A pool-cleaning robot has two fixed cross axles, front and rear. Two rollers turn on each, end to end, in plain plastic bushes wetted by pool water. Design the axle; 4,000 are needed a year.

Measured from the robot's middle plane:

- a 2 mm support plate at 0 with a 12.2 mm hole;
- a 2 mm end plate on each side, inner face at 378.6, with a 10.3 mm hole;
- outside each end plate, a 3 mm plastic cover with a 6.6 mm hole on the axis, to be held by the axle as well;
- bushes of 12 mm nominal bore, which close to about 11.94 when pressed in; the outer ones are centred at 373.5.

A belt pulls up to 220 N on an outer bush. The axle must slide in from one end, and must keep the end plates apart.

The bushes decide the diameter. They close to 11.94 mm, and a wet plastic bush needs room to swell, so the bar is ground to 11.75 mm and keeps 0.19 mm of play. Strength is no issue: 220 N acts about 6 mm from the end plate's middle, and 1,320 N mm on the tapped end's section modulus of 148 mm³ is 9 MPa.

I take 316 for the chlorine. Both ends are turned to 10 mm spigots, which leaves shoulders 757.2 mm apart to space the plates. Each spigot is 1.8 mm long, 0.2 mm less than the plate, so that a screw clamps the plate and not the axle's end. An M6 thread 16 mm deep in each end takes that screw, which holds the cover too.

The ends are alike, nothing is larger than the ground diameter, and the outer edges are chamfered, so the axle slides in from either side.

The part in CadQuery (millimetres):

```python
"""Axle. Shouldered between the two end plates, and tapped M6."""

import cadquery as cq

AXLE_D = 12
TRACK_X = 345
TRACK_W = 30
BUSH_T = 1
END_PLAY = 0.6
END_PLATE_X = TRACK_X + TRACK_W + 2 + BUSH_T + END_PLAY  # the end plate's inner face, on which the axle's shoulder bears

AXLE_END_D, AXLE_END_L, AXLE_TAP, AXLE_PLAY = 10, 1.8, 16, 0.25  # the play allows for the bushes closing in their moulded seats

end = END_PLATE_X + AXLE_END_L
r = (AXLE_D - AXLE_PLAY) / 2
half = [
    (0, end - AXLE_TAP - 5.5),
    (2.5, end - AXLE_TAP - 4),
    (2.5, end - AXLE_TAP),
    (3, end - AXLE_TAP),
    (3, end),
    (AXLE_END_D / 2 - 0.4, end),
    (AXLE_END_D / 2, end - 0.4),
    (AXLE_END_D / 2, END_PLATE_X),
    (r - 0.3, END_PLATE_X),
    (r, END_PLATE_X - 0.3),
]
axle = (
    cq.Workplane("XZ")
    .polyline(half + [(a, -b) for a, b in half[::-1]])
    .close()
    .revolve(360, (0, 0, 0), (0, 1, 0))
)

result = axle
```
